This upright carries the track of an overhead gantry loader in a machine shop. It stands on a foot plate and ends under a head plate 2,935 mm higher. Measured from its base, a foot beam 300 mm square butts against its front face from 0 to 300 mm, and a brace 200 mm wide meets the same face from 1,297 to 1,646 mm. On the back, a stop button sits at 1,400 mm, 70 mm off the middle; it needs two M5 screws, 42 mm above and below it, and a way in for two 6 mm cables that run up inside to the head. The column bears up to about 30 kN and a forward moment of 15 kN m at its top, and when the carriage overruns it takes 11 kN along the track, 3,110 mm above its base. Thirty-six are needed a year.

The sideways push governs. Taken as free at the top, the column sees 11 kN x 3.11 m = 34 kN m at its base. A 300 x 300 x 8 mm square tube in S235 has a section modulus of about 860 cm³, so the stress is 40 MPa and the head sways about 4 mm. A 200 x 200 x 8 tube would sway about 14 mm. The 300 mm width also matches the foot beam, so their sides lie in one plane. They do not touch there, as the column's corners are rounded to 16 mm: at the foot beam's 8 mm side walls a gap opens from 2 mm at the inside to 16 mm at the outside, and the weld must fill it in several runs. The hollow inside is the cable duct.

The tube is sawn square to 2,935 mm; at three dozen a year, stock section needs nothing more. The only other work is in the back wall: a 14 mm hole, which passes both 6 mm cables, and the two M5 screw holes 84 mm apart. The front stays plain for the welds of foot beam and brace.

The model, in FreeCAD:

```python
"""Column."""

import FreeCAD as App
import Part
from FreeCAD import Vector

PLATE = 20
COLUMN = (300, 300, 8)
COLUMN_HALF = COLUMN[0] / 2
LEVEL_GAP = 22
FOOT_Z = 2 * PLATE + LEVEL_GAP
HEAD_Z = 2997
COLUMN_H = HEAD_Z - FOOT_Z
STOP_BUTTON_AT = (70, 1400)
LEAD_HOLE = 14
EAR = 16
UNITS = {"Stop button": (68, 68, 55)}  # w, h, d
FRONT = Vector(0, -1, 0)


def pair(pitch):
    return (-pitch / 2, pitch / 2)


def ears(name, about=(0, 0)):
    """The two screw holes of a panel unit."""
    w, h, d = UNITS[name]
    return [(about[0], about[1] + y) for y in pair(h + EAR)]


def drill(piece, diameter, points, depth, way):
    """Holes in the piece, from each point along the way."""
    return piece.cut([Part.makeCylinder(diameter / 2, depth, point, way) for point in points])


def rounded_bar(w, h, radius, length):
    bar = Part.makeBox(w, h, length, Vector(-w / 2, -h / 2, 0))
    corners = [e for e in bar.Edges if e.BoundBox.ZLength > length / 2]
    return bar.makeFillet(radius, corners)


def tube(section, length, holes=()):
    """A length of tube from the XY plane on; holes are (diameter, points, way) through one wall."""
    w, h, wall = section
    piece = rounded_bar(w, h, 2 * wall, length)
    piece = piece.cut(rounded_bar(w - 2 * wall, h - 2 * wall, wall, length))
    for diameter, points, way in holes:
        piece = drill(piece, diameter, points, wall, way)
    return piece


holes = [(5, ears("Stop button", STOP_BUTTON_AT)), (LEAD_HOLE, [STOP_BUTTON_AT])]

result = tube(COLUMN, COLUMN_H, holes=[(diameter, [Vector(x, COLUMN_HALF, z) for x, z in places], FRONT) for diameter, places in holes])
Part.show(result)
```
